Feet must be kept away from the air cushions under a floating work platform, and this cover, 1,570 mm long, closes the last 1,480 mm of the base's side in front of one of them and runs 90 mm past the base's end, as far as the end's own cover stands out. With heights from the hall floor and distances from the base rail's outer face, the rail runs from 80 to 200 mm and offers M8 threads at 176 mm height, at 215 and 645 mm each side of the cover's middle; tray handles stand out 50 mm below 100 mm height, and a retaining plate with screw heads stands out 13 mm up to 125 mm. The cushion's round housing starts 11 mm behind the rail's face. The base rests at this height and rises 20 mm to travel, the cushion is pulled out sideways for service, and 24 covers are needed a year.

The cover must step out over the handles and come off for service, so it is a folded sheet held by screws.

I use 4 mm S235, laser-cut and bent twice. An upright flange lies on the rail up to 196 mm. A shelf at 150 mm clears the retaining plate, and the front skirt stands 90 mm out, which leaves 36 mm in front of the handles. The two bends also stiffen the 1,570 mm length against knocks.

The skirt ends 10 mm above the floor when the machine is parked. That gap grows to 30 mm when it floats, for which ISO 13857 asks for 80 mm to keep a foot from the danger, and the cushion starts 101 mm behind the skirt's face. A skirt that ended 20 mm above the floor would leave 40 mm when it floats, which is too much: behind a slot of 35 to 60 mm the standard asks for 180 mm, 79 mm more than there is.

Four 9 mm holes take M8 screws from outside, so one person can take the cover off and get at the retaining plate and the cushion. The bends have a 4 mm inside radius, equal to the sheet.

The model, in FreeCAD:

```python
"""Side guard. x counts outward from the rail's outer face, y upward from the hall floor, z along the rail from the cover's middle."""

import FreeCAD as App
import Part
from FreeCAD import Vector

CLEAR = {3: 3.4, 4: 4.5, 5: 5.5, 6: 6.6, 8: 9, 10: 11, 12: 13.5, 16: 17.5}  # ISO 273 medium
GUARD_T, GUARD_OUT, GUARD_LOW, GUARD_SHELF, GUARD_TOP = 4, 90, 10, 150, 196
GUARD_L = 1570
GUARD_SCREW_Z = 176
GUARD_PITCH = 430
X, Z = Vector(1, 0, 0), Vector(0, 0, 1)


def round_bends(sheet, corners, radius):
    """Rounds the edges along z that stand at these corners of the section."""
    edges = [
        e for e in sheet.Edges
        if e.BoundBox.ZLength > GUARD_L / 2
        and any(abs(e.CenterOfMass.x - x) < 0.01 and abs(e.CenterOfMass.y - y) < 0.01 for x, y in corners)
    ]
    return sheet.makeFillet(radius, edges)


GUARD_SCREW_XS = [GUARD_PITCH * (k - 1.5) for k in range(4)]

section = [
    (0, GUARD_TOP),
    (0, GUARD_SHELF - GUARD_T),
    (GUARD_OUT - GUARD_T, GUARD_SHELF - GUARD_T),
    (GUARD_OUT - GUARD_T, GUARD_LOW),
    (GUARD_OUT, GUARD_LOW),
    (GUARD_OUT, GUARD_SHELF),
    (GUARD_T, GUARD_SHELF),
    (GUARD_T, GUARD_TOP),
]
outline = Part.makePolygon([Vector(x, y, -GUARD_L / 2) for x, y in section + section[:1]])
guard = Part.Face(outline).extrude(Z * GUARD_L)

# the inside radius of each bend is the sheet's thickness
guard = round_bends(guard, [section[2], section[6]], GUARD_T)
guard = round_bends(guard, [section[1], section[5]], 2 * GUARD_T)

holes = [Part.makeCylinder(CLEAR[8] / 2, GUARD_T + 2, Vector(-1, GUARD_SCREW_Z, z), X) for z in GUARD_SCREW_XS]
result = guard.cut(holes)
Part.show(result)
```
